Bracket between a TIG torch, its wire guide and the arm that moves them. 200 a year.

- Datum: electrode axis (y, up) and the underside of the torch's insulating shell; x toward the hoses.
- Shell: 23 mm wide, from x -17.4 to 19. A collar 17.9 mm across reaches 4.4 mm below it. Two M3 screws from below, at x -13.75, z ±6.5.
- Arm: flat upright face at x -22.5. One M4 screw through its slot, at y -7, z -6.5, sets torch height and a tilt of 15° each way.
- Wire guide: hangs below, on two M3 screws at x 21.5, z ±6.5.
- Load: torch 0.3 kg, and 5 N from hoses and wire.
- Close to the arc: heat, spatter, bright light.

Two faces at right angles are needed, one for the arm and one under the torch, so the holder is a T on its side, milled from one piece of brass. Nickel plating keeps spatter from sticking and the surface clean beside the arc.

The shelf is 4.5 mm thick, so the shell's collar lines its 18 mm bore almost to the bottom and hardly any bare brass faces the electrode. Beside the bore only 2.5 mm remains on each side. Even so, 5 N up or down at the wire guide's outer end, where the liner pulls about 65 mm from the electrode axis, gives about 19 MPa there, which brass bears easily.

The upright flange is 5 mm thick, which just fills the gap between arm and shell and gives the M4 screw its thread. It runs back to z -21, well past the screw, so that it lies broadly on the arm and a single screw can hold both height and tilt.

The model, in OpenSCAD:

```openscad
// Torch holder.

$fn = 96;

eps = 0.01;

M3_CLEARANCE = 3.4;
TORCH_W = 23;
SHELL_LEFT = -17.5;
SHELF_T = 4.5;
SHELF_END = 27;
HOLDER_T = 5;
SHELL_SCREWS = [for (y = [-6.5, 6.5]) [-13.75, y]];
BRACKET_SCREWS = [for (y = [-6.5, 6.5]) [21.5, y]];
TILT_PIVOT = [-7, -6.5];
FLANGE_BACK = -21;
COLLAR_D = 18;

module bores(points, diameter, depth) {
    for (p = points)
        translate([p[0], p[1], -depth - eps])
            cylinder(d = diameter, h = depth + 2 * eps);
}

// Looks along +y, with the torch's x and z as (x, -z).
module along_y(y) {
    translate([0, y, 0]) rotate([-90, 0, 0]) children();
}

module along_x(x) {
    translate([x, 0, 0]) rotate([90, 0, 90]) children();
}

module torch_holder() {
    left = SHELL_LEFT - HOLDER_T;
    difference() {
        union() {
            linear_extrude(TORCH_W, center = true)
                polygon([
                    [left, -12.5], [SHELL_LEFT, -12.5],
                    [SHELL_LEFT, -SHELF_T], [SHELF_END, -SHELF_T],
                    [SHELF_END, 0], [SHELL_LEFT, 0],
                    [SHELL_LEFT, 13], [left, 13]
                ]);
            translate([left, -12.5, FLANGE_BACK])
                cube([HOLDER_T, 25.5, -FLANGE_BACK]);
        }
        along_y(0) {
            bores([[0, 0]], COLLAR_D, SHELF_T);
            bores(SHELL_SCREWS, M3_CLEARANCE, SHELF_T);
            bores(BRACKET_SCREWS, 3, SHELF_T);
        }
        along_x(SHELL_LEFT) bores([TILT_PIVOT], 4, HOLDER_T);
    }
}

torch_holder();
```
